Upper end stop of a robot's lifting shaft. If the drive runs on past the top of its stroke, this part is pressed between a collar on the shaft and the end of a nut.
- Collar: flat face, 50 mm across, on a 32 mm shaft.
- Nut: flat end face from 32 to 46.4 mm across, coaxial. It turns together with the shaft.
- At the top of the working stroke, 9 mm lie between the two faces; some must stay free.
- Greatest push: 2530 N, seldom.
- Oil film from the shaft, 5 to 40 °C.
- One in each robot, 400 a year.

Oil from the shaft rules out natural rubber, so this is NBR. A plain flat ring can be die-cut from 5 mm sheet.

Five of the 9 mm go to rubber, and 4 mm stay free, so normal moves never touch it. The bore is 33 mm, half a millimetre clear of the shaft all round. The outside is 51 mm, which covers the collar to its edge.

The nut's face presses on the ring from 33 to 46.4 mm, an area of 836 mm². At 2530 N that is 3 MPa, which NBR bears for an occasional push. Nut and shaft turn together, so the ring is squeezed but not rubbed. It is glued to the collar.

The part in CadQuery (millimetres):

```python
"""Buffer ring."""

import cadquery as cq

RING_D = 51
RING_BORE = 33
RING_T = 5

ring = cq.Workplane("XY").circle(RING_D / 2).circle(RING_BORE / 2).extrude(RING_T)

result = ring
```
